We need the bone of a running robot's upper arm, 80 a year. It hangs from the drive that twists the arm and holds the drive that bends the elbow.

Measure from the centre of the twist drive's output face; x forward, z up.
- Twist output: 16 mm pilot bore, six M3 threads on a 23 mm circle, one 2 mm dowel on the same circle at x = -11.5, midway between two threads. It faces down.
- Elbow drive: 54 mm diameter, 50 long, axis along y at z = -116. Its output face is at y = 24. Its back, at y = -26, has four M3 threads on a 49 mm circle, 45° off the vertical, and a cable socket that looks upward.
- A cable comes down through the twist output's centre and runs to that socket.
- A cover is screwed to the rear at x = -19, y = ±7, z = -18, with two M3 screws.
- One part serves both arms. These places are for the left arm; on the right the part is turned half round about z, and the cover's screws go into its other wall.

Either drive peaks at 30 N m. The elbow drive goes in after the frame is hung. Every gram swings with the arm.

Light and stiff between two drives: a channel that runs into a drum, milled from 7075-T6. The channel is open on one side, so the cable can be laid in and tied.

Twist governs. In the 3 mm walls and 2.5 mm web, 30 N m gives about 115 MPa of shear, taken as a free open channel. Near z = -64, where the walls slope in, two driver holes leave only 26.4 of each wall's 34 mm, and the web is 16.5 mm wide: there the same sum gives about 160 MPa. Shear yield is near 290. At the narrow neck above the drum, elbow torque bends it with about 25 MPa.

The drum is 59 mm outside on a 54.04 mm bore. Its 2.5 mm wall runs round the drive, and a 4 mm plate holds the drive by its back. A slot in the top of the drum's rear end lets the plug in.

The six screws of the top flange lie straight above the drum. I drill 3.8 mm holes in line with them, so a straight driver reaches them through the empty drum before the elbow drive goes in. The neck is 15 mm wide, so four of the six driver paths pass beside it and only two go through. The four cut the sloping walls above it instead.

The model, in CadQuery:

```python
"""Upper arm frame."""

import cadquery as cq

UPPER_ARM = 116
PLAY = 0.04
CLEARANCE = 3.4  # for M3 screws

# the small drive
DRIVE_D, DRIVE_LENGTH = 54, 50
MOUNT = (49, 4)  # bolt circle and number of screws
OUTPUT = (23, 6)
PILOT = 16
DOWEL = 2
CHAMBER = 44

SPIGOT = 2  # length of a link's pilot
ELBOW_Y = 24
ELBOW_DRUM = 29.5
DRIVER_HOLES = 3.8  # holes for a straight driver
ANCHORS = [(-7, -18), (7, -18)]

BACK_WALL = 4
TOP_PLATE = 6
back = ELBOW_Y - DRIVE_LENGTH - BACK_WALL

# beam, run into the elbow drum with the hollow corners rounded
part = (
    cq.Workplane("XZ")
    .polyline([(19, -1), (19, -42), (7.5, -76), (7.5, -100), (-7.5, -100), (-7.5, -76), (-19, -42), (-19, -1)])
    .close()
    .extrude(17, both=True)
    .edges("|Y")
    .edges(cq.selectors.BoxSelector((-20, -18, -80), (20, 18, -40)))
    .fillet(12)
)
disc = cq.Workplane("XZ").center(0, -UPPER_ARM).circle(ELBOW_DRUM).extrude(17, both=True)
part = (
    part.union(disc)
    .edges("|Y")
    .edges(cq.selectors.BoxSelector((-8, -18, -89), (8, 18, -86)))
    .fillet(4.2)
)
drum = cq.Workplane("XZ", origin=(0, 17, -UPPER_ARM)).circle(ELBOW_DRUM).extrude(17 - back)
flange = cq.Workplane("XY").circle(14).extrude(-1)
part = part.union(drum).union(flange)

# channel in the beam
channel = (
    cq.Workplane("XZ", origin=(0, 14.5, 0))
    .polyline([(16, -6), (16, -41), (3.4, -78.5), (-3.4, -78.5), (-16, -41), (-16, -6)])
    .close()
    .extrude(31.5)
    .edges("|Y")
    .edges(">>Z[1]")
    .fillet(9.2)
    .edges("|Y and >Z")
    .fillet(3.2)
    .edges("|Y and <Z")
    .fillet(4.4)
)
part = part.cut(channel)

# seat of the elbow drive: a sleeve round it, with room for the sockets
sleeve = (
    cq.Workplane("XZ", origin=(0, back + BACK_WALL, -UPPER_ARM))
    .circle((DRIVE_D + PLAY) / 2)
    .extrude(-DRIVE_LENGTH)
)
back_plane = cq.Workplane("XZ", origin=(0, back, -UPPER_ARM))
sockets = back_plane.circle((CHAMBER - 2.2) / 2).extrude(-(BACK_WALL + 1.2))
part = (
    part.cut(sleeve)
    .cut(sockets)
    .copyWorkplane(back_plane)
    .polarArray(MOUNT[0] / 2, 45, 360, MOUNT[1])
    .cskHole(CLEARANCE, 2 * 1.12 * 3, 90, depth=BACK_WALL)
)
cable_way = back_plane.center(0, 20).rect(14, 40).extrude(-11)
part = part.cut(cable_way)

# seat on the output above: pilot, cable hole, screws and dowel
pilot = cq.Workplane("XY").circle((PILOT - PLAY) / 2).extrude(SPIGOT)
cable_hole = cq.Workplane("XY", origin=(0, 0, SPIGOT)).circle((PILOT - 6) / 2).extrude(-(TOP_PLATE + SPIGOT))
screws = (
    cq.Workplane("XY")
    .polarArray(OUTPUT[0] / 2, 30, 360, OUTPUT[1])
    .circle(CLEARANCE / 2)
    .extrude(-TOP_PLATE)
)
dowel = cq.Workplane("XY").center(-OUTPUT[0] / 2, 0).circle((DOWEL + 0.05) / 2).extrude(-TOP_PLATE)
part = part.union(pilot).cut(cable_hole).cut(screws).cut(dowel)

# the driver passes through the empty drum
drivers = (
    cq.Workplane("XY", origin=(0, 0, -20))
    .polarArray(OUTPUT[0] / 2, 30, 360, OUTPUT[1])
    .circle(DRIVER_HOLES / 2)
    .extrude(-130)
)
anchors = cq.Workplane("YZ", origin=(-19, 0, 0)).pushPoints(ANCHORS).circle(1.5).extrude(38)
part = part.cut(drivers).cut(anchors)

result = part
```
